This is the housing of a small electric gripper, 95 mm tall. Datum: centre of the foot, Z up, +x toward the cable.

- Inside: a motor 35 mm square, its corners cut off by 4 mm, in the upper 52 mm. Below it are boards 34.5 mm square, their corners cut off by 3.5 mm, with an 18.5 mm wide tab reaching x = -22.25. Wires need room out to x = -22.5 beside the motor and x = 22.5 at the gland.
- Top: a plate held by M3 screws on 44 x 28 mm. Two 3 x 16 mm dowels at x = ±18, y = 18 stand 10 mm proud.
- Foot: a flush cover, 51.94 x 38.94 x 5 mm with 4.5 mm corners, on the same screw pattern.
- Front and back: the customer's M3 screws, 38 across by 27 mm high, centred at Z = 51, with 3 mm pins at x = ±19.
- +x side: an M12 x 1.5 gland with a 5 mm stud, at Z = 17.5.

Other screws are driven from below just outside, so stay within 60 x 46 mm. Pressing load is 210 N down the axis. We need 500 a year.

Motor, boards and wires can share one opening from end to end, so a hollow 6063-T6 extrusion suits, sawn, machined and clear anodised. The section is 56 x 43 mm. A 36 mm bay clears the motor by 0.5 mm a side, and a 20 mm wide duct on each side takes the opening out to 46 mm. That leaves a 5 mm wall at the gland, which its stud fills with thread.

The customer's screws at x = ±19 have their axes just outside the bay, where the metal is solid for 11.5 mm, down to the duct. Their inner edges lie over the bay's cut-off corner, where it is only 7 mm deep. Their 4.5 mm threads fit there, and the tap drill, 6 mm deep, leaves 0.9 mm of wall to the bay. One pin gets a round hole and the other a 4 mm slot, so that spacing errors don't bind.

The bay's corners are cut off by 4 mm, which leaves 1.3 mm of wall beside the top dowels. These are pressed 6 mm deep into 2.98 mm reamed holes. The foot recess is milled to 52 x 39 mm, so the cover centres itself with 0.03 mm a side.

The model, in CadQuery:

```python
"""Body."""

import math
import cadquery as cq

PITCH = {2.5: 0.45, 3: 0.5, 4: 0.7, 12: 1.5}
DRILL_POINT = 118
DRILL_PAST = 3  # pitches of drilled hole under a blind thread
REAM_PAST = 0.6  # drilled hole under a blind reamed one
SCREW = 3
SCREW_THREAD = 7.5
DOWEL_D = 3
DOWEL_DRILL = 2.8
PRESS = 0.02
EDGE = 0.3
BODY_W, BODY_D, BODY_H, BODY_CHAMFER = 56, 43, 95, 2
BAY, BAY_CORNER, BAY_R = 36, 4, 1  # motor bay
DUCT_SPAN, DUCT_W = 46, 20  # wire ducts beside the bay
TIE_HOLES = (44, 28)  # screws of base plate and bottom cover
DOWEL_SPAN, DOWEL_Y = 36, 18  # dowels through body, base plate and head; both at the back, so that these fit one way only
DOWEL_SEAT = 6  # in the body
SIDE_HOLES, SIDE_Z = (38, 27), 51
SIDE_THREAD, SIDE_SLOT_L, LOCATING_DEPTH = 4.5, 4, 3.2
GLAND_THREAD, GLAND_Z = 12, 17.5
BOTTOM_W = 52
BOTTOM_D = 39
BOTTOM_T = 5
BOTTOM_R = 4.5


def corners(w, d):
    return [(-w / 2, -d / 2), (w / 2, -d / 2), (w / 2, d / 2), (-w / 2, d / 2)]


def point_h(d):
    """The height of a drill's point."""
    return d / 2 / math.tan(math.radians(DRILL_POINT / 2))


def tap_drill(size):
    return size - PITCH[size]


def drilled_depth(size, thread):
    return thread + DRILL_PAST * PITCH[size]


DOWELS = [(side * DOWEL_SPAN / 2, DOWEL_Y) for side in (-1, 1)]
TIE_SCREWS = corners(*TIE_HOLES)


def bore(*wall):
    """A round hole into the face, along the wall's (diameter, depth) points."""
    points = [(d / 2, -depth) for d, depth in wall]
    if points[-1][0] > 0:
        points.append((0, points[-1][1]))
    points.append((0, 0))
    return cq.Workplane("XZ").polyline(points).close().revolve(360, (0, 0, 0), (0, 1, 0)).val()


def tapped_hole(size, thread):
    core, depth = tap_drill(size), drilled_depth(size, thread)
    return bore((size, 0), (size, thread), (core, thread), (core, depth), (0, depth + point_h(core)))


def seat(d, depth, lead=EDGE):
    """A flat-bottomed or through bore with its lead-in."""
    return bore((d + 2 * lead, 0), (d, lead), (d, depth))


def reamed_hole(d, depth):
    drilled = depth + REAM_PAST
    return bore((d + 2 * EDGE, 0), (d, EDGE), (d, depth), (DOWEL_DRILL, depth), (DOWEL_DRILL, drilled), (0, drilled + point_h(DOWEL_DRILL)))


def top(z):
    return cq.Plane((0, 0, z), (1, 0, 0), (0, 0, 1))


def underside(z):
    return cq.Plane((0, 0, z), (1, 0, 0), (0, 0, -1))


def holes_in(plane, points, hole):
    """The hole's tool at each of the plane's points."""
    return cq.Workplane(plane).pushPoints(points).eachpoint(lambda loc: hole.moved(loc), useLocalCoordinates=True)


bay = (
    cq.Workplane("XY")
    .rect(BAY, BAY)
    .extrude(BODY_H)
    .edges("|Z")
    .chamfer(BAY_CORNER)
    .union(cq.Workplane("XY").rect(DUCT_SPAN, DUCT_W).extrude(BODY_H))
    .edges("|Z")
    .fillet(BAY_R)
)
bottom = cq.Workplane("XY").rect(BOTTOM_W, BOTTOM_D).extrude(BOTTOM_T).edges("|Z").fillet(BOTTOM_R)

body = (
    cq.Workplane("XY")
    .rect(BODY_W, BODY_D)
    .extrude(BODY_H)
    .edges("|Z")
    .chamfer(BODY_CHAMFER)
    .cut(bay)
    .cut(bottom)
)
# the rim of the bottom cover's recess
body = body.edges(
    cq.selectors.BoxSelector(
        (-BOTTOM_W / 2 - 0.1, -BOTTOM_D / 2 - 0.1, -0.1),
        (BOTTOM_W / 2 + 0.1, BOTTOM_D / 2 + 0.1, 0.1),
    )
).chamfer(EDGE)

for end in (top(BODY_H), underside(BOTTOM_T)):
    body = body.cut(holes_in(end, TIE_SCREWS, tapped_hole(SCREW, SCREW_THREAD)))
body = body.cut(holes_in(top(BODY_H), DOWELS, reamed_hole(DOWEL_D - PRESS, DOWEL_SEAT)))

for side in (-1, 1):  # the back face repeats the front
    face = cq.Plane((0, side * BODY_D / 2, SIDE_Z), (-side, 0, 0), (0, side, 0))
    slot = (
        cq.Workplane(face)
        .center(SIDE_HOLES[0] / 2, 0)
        .slot2D(SIDE_SLOT_L, DOWEL_D)
        .extrude(-LOCATING_DEPTH)
    )
    body = (
        body.cut(holes_in(face, corners(*SIDE_HOLES), tapped_hole(SCREW, SIDE_THREAD)))
        .cut(holes_in(face, [(-SIDE_HOLES[0] / 2, 0)], seat(DOWEL_D, LOCATING_DEPTH)))
        .cut(slot)
    )

gland = (
    cq.Workplane("YZ", origin=(BODY_W / 2, 0, GLAND_Z))
    .circle(GLAND_THREAD / 2)
    .extrude(-(BODY_W - BAY) / 2)
)
body = body.cut(gland)  # M12 x 1.5 gland thread

result = body
```
